- Covers the outer end of the tilt pivot on a saw head's left fork arm, in heavy spray.
- Datum: the pivot axis and the arm's outer face.
- The arm is 24 thick and 230 wide, centred on the axis. Its edges are straight above the axis and round below it. They may be tapped.
- The pivot's flange is 100 across and stands 18 out, screw heads included.
- A hood hangs over the arm from above. Its lower edge is 143 above the axis and its inner face 125 out. The hood and the plate that roofs it, 258 above the axis, end 75 behind the axis.
- A flat guard plate tilts about the axis through 90°, from upright in front to level below. Its back stays 135 from the axis.
- 60 needed each year.

A U of 2 mm DC01 sheet, with two bends and a lid welded into its top, is enough. Its legs are 230 apart inside, so they slip over the arm's edges and lap them by 22. Two holes in each leg, 25 and 115 above the axis, put the M5 screws on the straight part of the edge.

The U reaches 119 out. With its own thickness that leaves 4 inside the hood, and it runs 62 up behind the hood's edge, so water running off the hood's side drips outside it. But the hood ends 75 behind the axis and the back leg stands at 115: without a lid, the top is open to spray over those last 40, and spray from behind also comes in under the hood's roof, which is 258 − 205 = 53 above the cover's top. So a 2 mm lid, 119 × 230, closes the whole top. It is welded in along both legs and the outer wall, flush with their upper edges, and butts against the arm. What seeps in there runs out at the bottom.

The lower end is set by the pivot's flange and the tilting guard. The flange reaches 50 below the axis, so a cover that ends at 48 leaves its lowest 2 in view. At 55 below the axis, the cover reaches 5 past the flange, and the front corner lies √(117² + 55²) = 129 from the axis, inside the guard's 135. Carried down to the arm's round end, it would strike. The bottom stays open, and water runs out.

The model, in CadQuery:

```python
"""Pivot cover. The pivot axis runs along x at y = 50, z = 1090. The arm's outer face is at x = -100, and outward is -x; the front is -y and z is up."""

import cadquery as cq

SLAB = 24
EDGE_BREAK = 0.3
LEFT_ARM = -100
ARM_R = 115
A_Y = 50
BOX_T = 2
CASE_SCREW_ZS = (1115, 1205)


def block(x0, x1, width, z0, z1, r):
    """Block centred on the pivot in y, with its two outward upright corners rounded."""
    return (
        cq.Workplane("XY", origin=(x0, A_Y, z0))
        .box(x1 - x0, width, z1 - z0, centered=(False, True, False))
        .edges("|Z and <X")
        .fillet(r)
    )


edge = EDGE_BREAK

lap, wall, bottom, top = LEFT_ARM + SLAB - 2, -219, 1035, 1295

# hides the pivot's flange, and clears the guard
cover = block(wall - BOX_T, lap, 2 * (ARM_R + BOX_T), bottom, top, 2 * BOX_T).cut(
    block(wall, lap, 2 * ARM_R, bottom, top, BOX_T)
)

# Both sides of the sheet's outline, but not across its thickness
cover = cover.edges("(<Z or >Z or >X) except (|Y and >X)").chamfer(edge)

screw_holes = (
    cq.Workplane("XZ", origin=(0, A_Y, 0))
    .pushPoints([(LEFT_ARM + SLAB / 2, z) for z in CASE_SCREW_ZS])
    .circle(6 / 2)
    .extrude(200, both=True)
)
cover = cover.cut(screw_holes)

# The lid is welded in along the legs and the outer wall, and butts against the arm
lid = block(wall, LEFT_ARM, 2 * ARM_R, top - BOX_T, top, BOX_T)

result = cover.union(lid)
```
